The shoulder hinge of a robot arm turns between two upright supports on a rotating plate. Design one support; both are alike, and four are needed a year.

Datum: the hinge axis, on the arm's mid-plane.

- Bearing: 6003 (17 × 35 × 10), its outer face 82 mm from the mid-plane. It is put in from outside, and its outer ring needs a stop on the inside.
- A spacer up to 29.6 across passes from the arm to the inner ring.
- A round cap closes the bearing, with four M4 screws on a circle of 62.
- The arm needs the space up to 69 mm from the mid-plane.
- The support stands in a groove of the rotating plate, 2 mm deep and 12.1 mm wide, centred 76 mm from the mid-plane. The groove's floor is 121 mm below the axis. Three M6 screws come up through the plate, at 0 and ±28.
- Worst load at the bearing: 3.5 kN parallel to the plate, in the support's own plane, and 250 N along the axis.
- Outdoors, with paint mist.

The load lies mostly in the support's own plane, so a flat plate is enough: 12 mm 6061-T6, milled and anodised. It fills the space from 70 to 82 mm.

It is 76 wide, with a round top about the axis. At the foot, 3500 × 121 = 424 Nm on a modulus of 12 × 76² / 6 = 11 550 mm³ gives 37 MPa. The sideways 250 N adds 17 MPa. The outermost of the three M6 sees about 4.7 kN from the first load and 1.7 kN from the second, which a tightened 8.8 screw holds.

The bearing's seat is 10 deep from the outer face and 0.02 tight. A 2 mm shoulder with a 30 mm hole stops the outer ring and lets the spacer through. The foot's threads are 16 deep, in the middle of the thickness, with 3 mm of metal on each side.

The part in CadQuery (millimetres):

```python
"""Turret cheek: the support. The hinge axis is x = y = 0, and y points away from the rotating plate.
z points outward from the inner face at z = 0, which is 70 mm from the arm's mid-plane."""

import cadquery as cq

PITCH = {3: 0.5, 4: 0.7, 5: 0.8, 6: 1, 8: 1.25, 10: 1.5, 12: 1.75, 16: 2}  # ISO 261 coarse
BEARINGS = {"6005": (25, 47, 12), "6003": (17, 35, 10), "6000": (10, 26, 8), "6800": (10, 19, 5), "7906": (30, 47, 9)}
LEAD_IN = 0.5
GROOVE = 2  # how deep a plate or bar stands in its neighbour
TIGHT = 0.02
RAIL_TOP = 230
PLATE_T = 12
DECK_TOP = RAIL_TOP + PLATE_T
SHOULDER_Z = 505
BASE_H = 80
REDUCER_H = 52
TURRET_AT = DECK_TOP + BASE_H + REDUCER_H - GROOVE
TURRET_T = 14
TURRET_TOP = TURRET_AT + TURRET_T
CHEEK_T = 12
TURRET_CHEEK_W = 76
TURRET_SCREWS = (-28, 0, 28)
SHOULDER_BOLTS = 62


def bearing_seat(cheek, bolts):
    """In a cheek on z = 0: a 6003 from the outer face, with the threads of its cap."""
    return (
        cheek.faces(">Z")
        .workplane(origin=(0, 0, 0))
        .cboreHole(30, BEARINGS["6003"][1] - TIGHT, BEARINGS["6003"][2])
        .faces(">Z")
        .edges(cq.selectors.RadiusNthSelector(0))
        .chamfer(LEAD_IN)
        .polarArray(bolts / 2, 45, 360, 4)
        .hole(4)
    )


def tap(body, plane, points, size, depth):
    """Blind threads, drilled three pitches deeper."""
    return (
        body.copyWorkplane(plane)
        .pushPoints(points)
        .hole(size, depth)
        .pushPoints(points)
        .hole(size - PITCH[size], depth + 3 * PITCH[size])
    )


def make_turret_cheek():
    foot = TURRET_TOP - GROOVE - SHOULDER_Z
    r = TURRET_CHEEK_W / 2
    cheek = (
        cq.Workplane("XY")
        .moveTo(-r, foot)
        .lineTo(r, foot)
        .lineTo(r, 0)
        .threePointArc((0, r), (-r, 0))
        .close()
        .extrude(CHEEK_T)
    )
    cheek = bearing_seat(cheek, SHOULDER_BOLTS)
    foot_plane = cq.Workplane("XZ", origin=(0, foot, CHEEK_T / 2))
    return tap(cheek, foot_plane, [(x, 0) for x in TURRET_SCREWS], 6, 16)


result = make_turret_cheek()
```
